This is the part of a vacuum lifter that touches the roof panel: the seal of one round suction cup. Heights are from the panel.
- The cup's aluminium plate has its flat underside at 12 mm. A spigot there is 214 mm across and 5 mm high, with a groove 3 mm wide and 1.5 mm deep that starts 2 mm up. Above it the plate is 230 mm wide.
- Air leaves through a 16 mm opening in the underside, 80 mm from the centre.
- The panel's thin steel face has lines 0.6 mm deep and 6 mm wide. It must not be drawn in at -0.72 bar.
- The seal is changed by hand on site, at any angle, without glue.
- Sun, rain, frost.
- 480 a year.

It must follow lines, support a thin sheet and come off by hand. I mould it in one piece of EPDM, which stands sun and frost; 480 a year justifies the tool.

A collar 211 mm inside stretches over the 214 mm spigot, with a bead in the groove. Outside air presses it tighter. The flared lip thins to 1.5 mm and stands 2.5 mm below the ribs, so it touches first and bends into the lines.

Three rings of ribs, at radii of 30, 62 and 100 mm, carry the panel's face. The two inner ones have gaps for air. The outer one has only shallow notches at its foot, so an unbroken ring above them presses the 3 mm pad against the plate.

A ring of slots 12 mm wide, at 80 mm radius, always lies under the opening, however the seal is turned. The mould parts at the lip's end face, and the bead strips off the upper half.

CAD program (CadQuery, mm):

```python
"""Cup seal. Flared lip on a ribbed pad, whose collar is stretched over the plate's spigot, with its bead in the groove.

Collar and lip are drawn free. The outer air presses the collar tighter on, and the panel presses the outer rib's unbroken ring
against the plate. Whichever way round the seal is put on, its ring of slots lies under the plate's port."""

import cadquery as cq

CUP_D, CUP_H = 230, 32
PLATE_T = 20
SPIGOT_D = 214
SPIGOT_LAND = 2
GROOVE_W = 3
GROOVE_DEPTH = 1.5
SPIGOT_L = SPIGOT_LAND + GROOVE_W
INLET_R, INLET_SLOT_W, INLET_SPOKE = 80, 12, 4
SEAL_H = CUP_H - PLATE_T
SEAL_WALL, SEAL_RIB_RADII, SEAL_RIB_W, SEAL_GAP = 3, (30, 62, 100), 5, 6
SEAL_STRETCH, NOTCH_W, NOTCH_DEPTH = 1.5, 4, 2
LIP_SQUEEZE, LIP_FLARE, LIP_KNEE, LIP_T = 2.5, 4, 4, 1.5


def ring(*points):
    """An outline of (radius, z) revolved about Z."""
    return cq.Workplane("XZ").polyline(points).close().revolve(360, (0, 0), (0, 1))


def bars(length, width, height, z=0):
    """Three bars across the centre, 60 degrees apart, standing on z."""
    return (
        cq.Workplane("XY", origin=(0, 0, z))
        .polarArray(0, 30, 60, 3, fill=False)
        .box(length, width, height, centered=(True, True, False))
    )


lip, collar = CUP_D / 2, SPIGOT_D / 2 - SEAL_STRETCH
root, bead, under, top = lip - LIP_FLARE, SEAL_H + SPIGOT_LAND, SEAL_H - SEAL_WALL, SEAL_H + SPIGOT_L

seal = cq.Workplane("XY")
for r in SEAL_RIB_RADII:
    half = SEAL_RIB_W / 2
    seal = seal.union(ring((r - half + 1, 0), (r + half - 1, 0), (r + half, under), (r - half, under)))
seal = seal.cut(bars(2 * INLET_R, SEAL_GAP, SEAL_GAP)).cut(bars(CUP_D, NOTCH_W, NOTCH_DEPTH))

seal = seal.union(
    ring((0, SEAL_H), (collar, SEAL_H), (collar, bead), (collar - GROOVE_DEPTH, bead), (collar - GROOVE_DEPTH, top - 1), (collar - GROOVE_DEPTH + 1, top),
         (root, top), (root + 0.5, LIP_KNEE), (lip, -LIP_SQUEEZE), (lip - LIP_T, -LIP_SQUEEZE), (root - 2, LIP_KNEE), (root - SEAL_WALL, under), (0, under))
)

slots = (
    cq.Workplane("XY", origin=(0, 0, under))
    .circle(INLET_R + INLET_SLOT_W / 2)
    .circle(INLET_R - INLET_SLOT_W / 2)
    .extrude(SEAL_WALL)
    .cut(bars(CUP_D, INLET_SPOKE, SEAL_WALL, under))
)

result = seal.cut(slots)
```
